Background: a pool robot draws water up through its filter and throws it out of the top. This rotor moves the water. Heights are in mm from its lower end, upward along the motor shaft.

Requirements
- At least 10 m³/h against about 5 kPa.
- Motor: 0.2 N m at 2,600 rpm, always anticlockwise seen from above.
- Shaft: 8 across, two flats 6 apart from −1 up, ends at 16, with an M4 thread in its end.
- Round tube about it: bore 71.4 at the bottom, widening by 0.6° a side, free from −2 to 40.
- Water filtered to 100 microns, chlorinated, up to 35 °C.
- Must come off the shaft for service.
- 30,000 a year.

Much flow at little pressure suits an axial rotor. It is 70.4 mm across, which leaves 0.5 mm to the tube.

The blades climb 35 mm per turn. At 2,600 rpm that is 1.5 m/s, and over the 3,690 mm² between hub and tip it makes 20 m³/h without slip. The 10 m³/h asked for leaves half of that for slip and back pressure. A steeper blade would ask more torque, and I expect this one to take nearly all of the motor's 0.2 N m. Flow and current still have to be measured.

There are three blades, each sweeping 100°. Together they cover 300°, so none lies over the next, and a two-part mould opens straight along the axis with its parting stepped under each blade. Glass-filled polypropylene keeps the 2.4 mm blades from bending into the tube.

The hub is 16 mm across and sits on the shaft's flats. An M4 screw holds it through a 3 mm end wall, and the water's drag tightens that screw.

The model, in CadQuery:

```python
"""Impeller."""

import math
import cadquery as cq

DRAFT, DEEP_DRAFT = 0.6, 1  # in the shaft's seat; on the hub
CLEAR = {2.9: 3.3, 3.5: 3.9, 4.2: 4.6, 3: 3.4, 4: 4.4}
SHAFT_D = 8
SHAFT_FLATS = 6
PUMP_SHAFT_Z = 202
IMPELLER_D, IMPELLER_HUB_D, IMPELLER_Z, BLADES, BLADE_SWEEP, BLADE_PITCH, BLADE = 70.4, 16, 186, 3, 100, 35, 2.4


def lean(height, draft=DRAFT):
    return abs(height) * math.tan(math.radians(draft))


def turned(points):
    """A profile of (radius, height) turned about Z."""
    return cq.Workplane("XZ").polyline(points).close().revolve(360, (0, 0, 0), (0, 1, 0))


def shaft_seat(depth):
    """The room for a motor shaft and its two flats, with a lead-in at z = 0; it closes to 0.03 of play at its floor."""
    play, flat = 0.03 + lean(depth), SHAFT_FLATS / 2
    bore = turned([(0, 0), (SHAFT_D / 2 + play, 0), (SHAFT_D / 2 + 0.03, depth), (0, depth)])
    flats = (
        cq.Workplane("XZ")
        .polyline([(-flat - play, 0), (flat + play, 0), (flat + 0.03, depth), (-flat - 0.03, depth)])
        .close()
        .extrude(SHAFT_D, both=True)
    )
    lead_in = turned([(0, 0), (SHAFT_D / 2 + 0.7, 0), (flat, 1.6), (0, 1.6)])
    return bore.intersect(flats).union(lead_in)


def helix_sweep(corners):
    """Carries a section of (radius, height, rise, overrun at both ends) through a blade's sweep; rise is 1 where the corner climbs the helix."""
    sections = []
    for k in range(9):
        a = BLADE_SWEEP * k / 8
        points = [
            cq.Vector(r, overrun * (1 - 2 * a / BLADE_SWEEP), z + rise * BLADE_PITCH * a / 360)
            for r, z, rise, overrun in corners
        ]
        sections.append(cq.Wire.makePolygon(points, close=True).rotate(cq.Vector(0, 0, 0), cq.Vector(0, 0, 1), -a))
    return cq.Workplane(obj=cq.Solid.makeLoft(sections))


def under_blades(outer):
    """The room below a blade, out to a radius."""
    inner, top = SHAFT_D / 2 + 1.5, 1 + BLADE / 2
    return helix_sweep([(inner, -1, 0, 0.5), (outer, -1, 0, 0.5), (outer, top, 1, 0.15), (inner, top, 1, 0.15)])


def make_impeller():
    """Lifts the water when it turns anticlockwise from above, which tightens its screw; under each blade the hub is drafted the other way."""
    height, inner, outer = PUMP_SHAFT_Z - IMPELLER_Z, SHAFT_D / 2 + 2, IMPELLER_D / 2
    hub_r, core_r = IMPELLER_HUB_D / 2, (IMPELLER_HUB_D - 1.2) / 2
    top, core_top = height + 3, height + 2
    angles = [k * 360 / BLADES for k in range(BLADES)]

    impeller = turned([(0, 0), (hub_r, 0), (hub_r - lean(top, DEEP_DRAFT), top), (0, top)])
    room = under_blades(IMPELLER_HUB_D)
    for angle in angles:
        impeller = impeller.cut(room.rotate((0, 0, 0), (0, 0, 1), angle))
    impeller = impeller.union(
        turned([(0, 0), (core_r - lean(core_top, DEEP_DRAFT), 0), (core_r, core_top), (0, core_top)])
    )

    blade = helix_sweep([(inner, 1, 1, 0), (outer, 1, 1, 0), (outer, 1 + BLADE, 1, 0), (inner, 1 + BLADE, 1, 0)])
    for angle in angles:
        impeller = impeller.union(blade.rotate((0, 0, 0), (0, 0, 1), angle))

    screw_hole = cq.Workplane("XY", origin=(0, 0, height)).circle(CLEAR[4] / 2).extrude(3)
    return impeller.cut(shaft_seat(height)).cut(screw_hole)


result = make_impeller()
```
